- Purpose: pumps oil in a foot-operated lift. Two links push it in and a spring brings it back.
- Datum: the axis of the link pin.
- Pin: 9.95 mm diameter. The links lie either side, 13.3 apart, with ends of 9 mm radius, and tilt up to 5 degrees.
- Barrel: reamed to 15 mm, 108 deep. Its mouth is 50.6 away at rest and 28 at the end of the stroke. It holds a polyurethane seal and a rubber wiper.
- A spring cap, 8 mm long with a 15.5 mm bore, slides on from the barrel's side and must be stopped 20 from the datum.
- At the end of the stroke the plunger should fill the reamed bore.
- Load: 4.4 kN in normal use; 11 kN through pin and cap if someone stands on the pedal.
- Quantity: 1,500 a year.

The seal needs a smooth, hard shank, and the links need a flat eye. Both fit on one C45 bar.

- **Shank:** ground to 14.91 mm, then hard chromed to 14.95, which leaves 0.05 mm in the bore. It ends 136 mm from the pin: 28 to the barrel's mouth plus 108 of bore.
- **Head:** 22 mm diameter. Its shoulder, 20 from the pin, stops the spring cap. The ring under the cap takes 11 kN at 57 MPa.
- **Eye:** two milled flats leave 12.7 mm between the links, 0.3 clear on each side. They run to 12 mm from the pin, so the links' 9 mm ends don't touch the shoulder. The reamed 10 mm hole bears 11,000 / (10 x 12.7) = 87 MPa.
- **Nose:** a 3 mm long taper leads it through the seal.

At rest 85 mm of shank is still in the barrel, which takes the side push of the tilted links.

The model, in CadQuery:

```python
"""Plunger."""

import cadquery as cq

PLATE13 = 12.7
PLAY = 0.05  # running fits, off the shaft
CHROME_D = 0.04  # hard chrome, on the diameter
SIDES = (-1, 1)

LINK_PIN_D = 10
PLUNGER_D, PLUNGER_HEAD, PLUNGER_NECK, PLUNGER_FLAT = 15, 22, 20, 12
CAP_L = 8
BARREL_DEPTH = 108
PLUNGER_L = PLUNGER_NECK + CAP_L + BARREL_DEPTH  # fills the reamed bore at the end of the stroke: little dead room is left, so that the pump primes itself


def turned(*outline):
    """Revolved about z from (diameter, z) corners."""
    return (
        cq.Workplane("XZ")
        .polyline([(d / 2, z) for d, z in outline])
        .close()
        .revolve(360, (0, 0, 0), (0, 1, 0))
    )


d = PLUNGER_D - PLAY - CHROME_D
plunger = turned(
    (0, -10),
    (PLUNGER_HEAD - 2, -10),
    (PLUNGER_HEAD, -9),
    (PLUNGER_HEAD, PLUNGER_NECK),
    (d, PLUNGER_NECK),
    (d, PLUNGER_L - 3),
    (d - 2, PLUNGER_L),
    (0, PLUNGER_L),
)

# flats for the links
flats = (
    cq.Workplane("XY", origin=(0, 0, PLUNGER_FLAT))
    .pushPoints([(0, s * (PLATE13 + PLUNGER_HEAD) / 2) for s in SIDES])
    .rect(PLUNGER_HEAD, PLUNGER_HEAD)
    .extrude(-2 * PLUNGER_HEAD)
)
pin_hole = cq.Workplane("XZ").circle(LINK_PIN_D / 2).extrude(PLUNGER_HEAD, both=True)

result = plunger.cut(flats).cut(pin_hole)
```
